This is the visible half of a CEE 7/3 outlet, 16 A, in the steel rear wall of a mains unit. Two per unit make 20,000 a year.

Datum: the wall's outer face on the socket's axis.

- Plug: recess 39 across and 17.5 deep, guides 33.5 apart, 4.8 pins 19 apart, one above the other.
- Wall: 1 thick, hole 43, with a horizontal keyway 46.5 x 7.5.
- Back part behind it: bore 42.8, key slots 7.2 wide, live contacts; on the axis a 2.2 tapping screw, head 4.2 x 1.8.
- Earth clip on the back part: top 13 behind the datum; arms 3 wide, left and right, reaching 6.3 outside it. From rest until a plug is in, they need 14 to 20 from the axis.
- The next outlet is 55 away.

A plug may be pulled with 60 N. Flame-retardant, IP20, indoors. Moulds have no slides.

Users knock plugs against this part, and it sits in front of live contacts that warm up at 16 A. Flame-retardant polycarbonate is tough and keeps its shape. Injection moulding forms recess, keys and holes in one shot.

A 50 x 50 flange, 3 thick, bears on the wall and leaves 5 to the next outlet. The rim stands 7.5 out, so the 17.5 deep recess ends 10 behind the wall's outer face. Its floor is 3 thick and reaches the earth clip at 13.

The cup is 42.5 across, with keys 46 x 7 that stop it turning in the wall. One screw on the axis draws face and back together on the wall; its head is sunk 1.9, below the floor.

The 5.5 pin holes have lead-in chamfers. The ways for the earth arms are 6.6 x 3.8 and open to the rear, while the recess opens to the front, so the mould needs no slides.

CAD program (CadQuery, mm):

```python
"""Socket face."""

import math

import cadquery as cq

ROOT_R = 0.5  # inside corners of the mouldings
SOCKET_SIDE, SOCKET_FLANGE_T = 50, 3
SOCKET_RIM, SOCKET_CUP_D = 7.5, 42.5
SOCKET_BORE, SOCKET_DEPTH = 39, 17.5
SOCKET_PIN_PITCH, SOCKET_PIN_HOLE = 19, 5.5
SOCKET_RIB_GAP, SOCKET_RIB_SLOT, SOCKET_RIB_TOP = 33.5, 7, 4.5
SOCKET_RAMP_W = 5.6
SOCKET_NOTCH = (10.5, 1.4, 2)  # under the flange's upper and lower edge: width, height, depth
SOCKET_FLOOR = SOCKET_RIM - SOCKET_DEPTH
SOCKET_UNDERSIDE = SOCKET_FLOOR - 3
SOCKET_SCREW_WELL, SOCKET_SCREW_SINK = 5.8, 1.9
SOCKET_KEY_W = 7
SOCKET_KEY_SPAN = 46
CLIP_W = 3
CLIP_WAY, CLIP_WAY_PITCH, CLIP_WAY_TOP = (6.6, CLIP_W + 0.8), 34.6, 6.5  # for its arms, through the floor and up the wall: they open to 33
SOCKET_SCREW_CLEAR = 2.4


def drafted(outline, top, bottom, taper=0.75):
    """The outline's solid between two levels, narrowing downwards."""
    upper = outline.reset().faces().val().outerWire()
    lower = upper.offset2D(-(top - bottom) * math.tan(math.radians(taper)), "intersection")[0]
    wires = [upper.moved(cq.Location((0, 0, top))), lower.moved(cq.Location((0, 0, bottom)))]
    return cq.Workplane(obj=cq.Solid.makeLoft(wires, True))


def clip_ways():
    """The room for the earth clip's arms in the socket face."""
    outlines = cq.Sketch().rarray(CLIP_WAY_PITCH, 1, 2, 1).rect(*CLIP_WAY).reset().vertices().fillet(ROOT_R)
    return (
        cq.Workplane("XY", origin=(0, 0, SOCKET_UNDERSIDE))
        .placeSketch(outlines)
        .extrude(CLIP_WAY_TOP - SOCKET_UNDERSIDE, taper=0.5)
    )


def socket_recess():
    """The room for a CEE 7 plug, between two guides that are each parted by a slot."""
    plug = (
        cq.Sketch()
        .rect(SOCKET_SIDE, SOCKET_RIB_GAP)
        .rect(SOCKET_RIB_SLOT, SOCKET_SIDE)
        .circle(SOCKET_BORE / 2, mode="i")
        .clean()
        .vertices()
        .fillet(1.5 * ROOT_R)
    )
    mouth = cq.Solid.makeCone(
        SOCKET_BORE / 2, SOCKET_BORE / 2 + 0.05, SOCKET_RIM - SOCKET_RIB_TOP, pnt=cq.Vector(0, 0, SOCKET_RIB_TOP)
    )
    return drafted(plug, SOCKET_RIB_TOP, SOCKET_FLOOR).faces("<Z").edges().fillet(ROOT_R).union(mouth)


face = (
    cq.Workplane("XY")
    .placeSketch(cq.Sketch().rect(SOCKET_SIDE, SOCKET_SIDE).vertices().fillet(1.2))
    .extrude(SOCKET_FLANGE_T, taper=1)
    .faces(">Z")
    .edges()
    .fillet(0.5)
    .union(cq.Solid.makeCone(SOCKET_CUP_D / 2 + 0.2, SOCKET_CUP_D / 2 - 0.2, SOCKET_RIM))
    .faces(">Z")
    .edges()
    .fillet(0.5)
    .edges(cq.selectors.NearestToPointSelector((0, 0, SOCKET_FLANGE_T)))
    .fillet(ROOT_R)
)

# ramps over the earth clips
ramps = (
    cq.Workplane("XY", origin=(0, 0, SOCKET_FLANGE_T))
    .rect(SOCKET_SIDE - 1.2, SOCKET_RAMP_W)
    .workplane(offset=SOCKET_RIM - 0.7 - SOCKET_FLANGE_T)
    .rect(SOCKET_CUP_D - 1.5, SOCKET_RAMP_W - 0.2)
    .loft(combine=False)
)
face = face.union(ramps)

# with its keys, behind the wall
cup = (
    cq.Sketch()
    .circle(SOCKET_CUP_D / 2)
    .rect(SOCKET_KEY_SPAN, SOCKET_KEY_W)
    .clean()
    .vertices()
    .fillet(ROOT_R)
)
face = (
    face.union(drafted(cup, 0, SOCKET_UNDERSIDE))
    .cut(socket_recess())
    .faces(">Z")
    .edges(cq.selectors.RadiusNthSelector(0))
    .fillet(0.5)
)

wide, high, deep = SOCKET_NOTCH
narrow = wide - 2 * high / math.tan(math.radians(55))
notch = (
    cq.Workplane("XZ", origin=(0, SOCKET_SIDE / 2, 0))
    .polyline([(-wide / 2, 0), (wide / 2, 0), (narrow / 2, high), (-narrow / 2, high)])
    .close()
    .extrude(deep, both=True)
)
face = face.cut(notch).cut(notch.mirror("XZ")).cut(clip_ways())

face = (
    face.copyWorkplane(cq.Workplane("XY", origin=(0, 0, SOCKET_FLOOR)))
    .pushPoints([(0, 0)])
    .cboreHole(SOCKET_SCREW_CLEAR, SOCKET_SCREW_WELL, SOCKET_SCREW_SINK)
    .pushPoints([(0, -SOCKET_PIN_PITCH / 2), (0, SOCKET_PIN_PITCH / 2)])
    .cskHole(SOCKET_PIN_HOLE, SOCKET_PIN_HOLE + 1, 90)
)

result = face
```
